A robot's 16 mm tool shaft is lifted by a turning ball nut. This part hangs that nut over a cast tower and centres it. Origin on the shaft axis at the tower's top face, x forward, mm.

Tower: 62 bore; M3 threads at radius 34, at −92, −52, −12, 28, 68 and 108°; 3 mm dowel at 88°, same radius. The tower's outside is 75 across.

Nut: its fixed ring has a 54 flange, 4 thick, whose upper face is at z 10.7, and a 42 body from there up to 24.7. Six holes for M3 on 48 from 30°, screwed from below. The turning part, 32.5 across, ends at z 35.

A urethane bumper, 30 outside and 6 high, must stand still round the shaft at z 40. The cover's inside is 46 up at the axis and falls 35.5° toward the front; above it is a round chimney, 41 inside.

Thrust 416 N either way. 600 a year.

Nut, tower and bumper are all round and share one axis, so I turn a bell from 6061. The 62 mm spigot and the nut's 42 mm pilot are cut in one chucking, which keeps the nut true to the tower. The spigot has only 0.01 mm of play.

The flange is 75 mm across and 13 mm thick, with six screws and the dowel through it. The nut's ring bears against a face at z 10.7. When the tool presses down, the nut pushes up into that face. A hanging load pulls on the six M3 threads, 416 / 6 = 69 N each.

Above the flange the bell is 56 mm across up to z 22, then tapers to 46 at z 28.5, because the cover slopes down in front. A 38 mm neck goes on up into the chimney. Its roof starts at z 36, 1 mm over the turning nut, with a 20 mm hole for the shaft. A recess 1.5 mm deep in its top locates the bumper.

The part in CadQuery (millimetres):

```python
"""Nut plate."""

import math
import cadquery as cq

PITCH = {3: 0.5}
CLEAR = {3: 3.4}


def polar(r, angle):
    return (r * math.cos(math.radians(angle)), r * math.sin(math.radians(angle)))


STROKE = 150
LEAD_IN = 0.5
QUILL_Z = 108
QUILL_LENGTH = 344
COLLAR_H = 11
TOOL_END = 35
NUT_BODY_D, NUT_FLANGE_D, NUT_FLANGE_T, NUT_RING_H, NUT_CIRCLE, NUT_SEAT_D = 42, 54, 4, 18, 48, 32.5
SPLINE_SEAT_Z = 230
SPLINE_LENGTH = 46.4
SPLINE_NECK = 13.4
SPLINE_TOP = SPLINE_SEAT_Z + NUT_FLANGE_T + SPLINE_NECK
SCREW_NUT_Z = 281
SCREW_LENGTH = 38
SCREW_NECK = 9.7
TOWER_R = 34
TOWER_BORE = 62
TOWER_Z = 284
TOWER_WAY = 8
TOWER_SCREWS, TOWER_DOWEL = [polar(TOWER_R, TOWER_WAY + a) for a in range(-100, 101, 40)], polar(TOWER_R, TOWER_WAY + 80)
NUT_PLATE_D, NUT_PLATE_T, NUT_SPIGOT_H, NUT_FIT = 75, 13, 3, 0.01
BUMPER_D = 30
LOWER_BUMPER_H = 4
UPPER_BUMPER_H = 6
OVERRUN = 2  # from each end of the working stroke to its bumper
LIFT_UP = round(SPLINE_TOP - SPLINE_LENGTH - LOWER_BUMPER_H - (QUILL_Z + TOOL_END + COLLAR_H), 2)
LIFT_DOWN = STROKE + 2 * OVERRUN - LIFT_UP
UPPER_BUMPER_Z = QUILL_Z + QUILL_LENGTH - COLLAR_H - LIFT_DOWN - UPPER_BUMPER_H

NUT_PLATE_SEAT = round(SCREW_NUT_Z + SCREW_NECK + NUT_FLANGE_T - TOWER_Z, 2)
BELL_D, BELL_Z, BELL_SHOULDER, NECK_D = 56, 22, (23, 28.5), 38
ROOF_Z, ROOF_BORE, BUMPER_SEAT = SCREW_NUT_Z + SCREW_LENGTH + 1 - TOWER_Z, 20, UPPER_BUMPER_Z - TOWER_Z

# Radii and heights of the turned section
c = LEAD_IN
bottom, top = -NUT_SPIGOT_H, BUMPER_SEAT + 1.5
spigot_r, plate_r, bell_r, neck_r = (TOWER_BORE - NUT_FIT) / 2, NUT_PLATE_D / 2, BELL_D / 2, NECK_D / 2
flange_r, body_r, seat_r = (NUT_FLANGE_D + 0.6) / 2, NUT_BODY_D / 2, (NUT_SEAT_D + 1) / 2
roof_r, bumper_r = ROOF_BORE / 2, (BUMPER_D + 0.1) / 2
body_top = NUT_PLATE_SEAT + NUT_RING_H - NUT_FLANGE_T + 0.5

outside = [
    (spigot_r - c, bottom), (spigot_r, bottom + c),
    (spigot_r, 0),
    (plate_r - c, 0), (plate_r, c),
    (plate_r, NUT_PLATE_T - c), (plate_r - c, NUT_PLATE_T),
    (bell_r, NUT_PLATE_T),
    (bell_r, BELL_Z),
    BELL_SHOULDER,
    (neck_r, BELL_SHOULDER[1]),
    (neck_r, top - c), (neck_r - c, top),
]
inside = [
    (flange_r + c, bottom), (flange_r, bottom + c),
    (flange_r, NUT_PLATE_SEAT),
    (body_r + c, NUT_PLATE_SEAT), (body_r, NUT_PLATE_SEAT + c),
    (body_r, body_top),
    (seat_r + c, body_top), (seat_r, body_top + c),
    (seat_r, ROOF_Z),
    (roof_r + c, ROOF_Z), (roof_r, ROOF_Z + c),
    (roof_r, BUMPER_SEAT - c), (roof_r + c, BUMPER_SEAT),
    (bumper_r, BUMPER_SEAT),
    (bumper_r, top - c), (bumper_r + c, top),
]
plate = cq.Workplane("XZ").polyline(outside + inside[::-1]).close().revolve(360, (0, 0), (0, 1))

# Screw and dowel holes to the tower
screws = cq.Workplane("XY").pushPoints(TOWER_SCREWS).circle(CLEAR[3] / 2).extrude(NUT_PLATE_T)
dowel = cq.Workplane("XY").pushPoints([TOWER_DOWEL]).circle(3.03 / 2).extrude(NUT_PLATE_T)

# Blind M3 threads for the nut. Threads stand at their major diameter.
thread_depth = 6.8
pilot = 3 - PITCH[3]
pilot_depth = thread_depth + 1.5 * PITCH[3] + 0.2
thread = (
    cq.Workplane("XZ")
    .polyline([
        (0, 0), (1.5, 0), (1.5, thread_depth), (pilot / 2, thread_depth),
        (pilot / 2, pilot_depth), (0, pilot_depth + 0.18 * pilot),
    ])
    .close()
    .revolve(360, (0, 0), (0, 1))
    .val()
)
threads = (
    cq.Workplane("XY", origin=(0, 0, NUT_PLATE_SEAT))
    .polarArray(NUT_CIRCLE / 2, 30, 360, 6)
    .eachpoint(lambda loc: thread.moved(loc), useLocalCoordinates=True)
)

result = plate.cut(screws).cut(dowel).cut(threads)
```
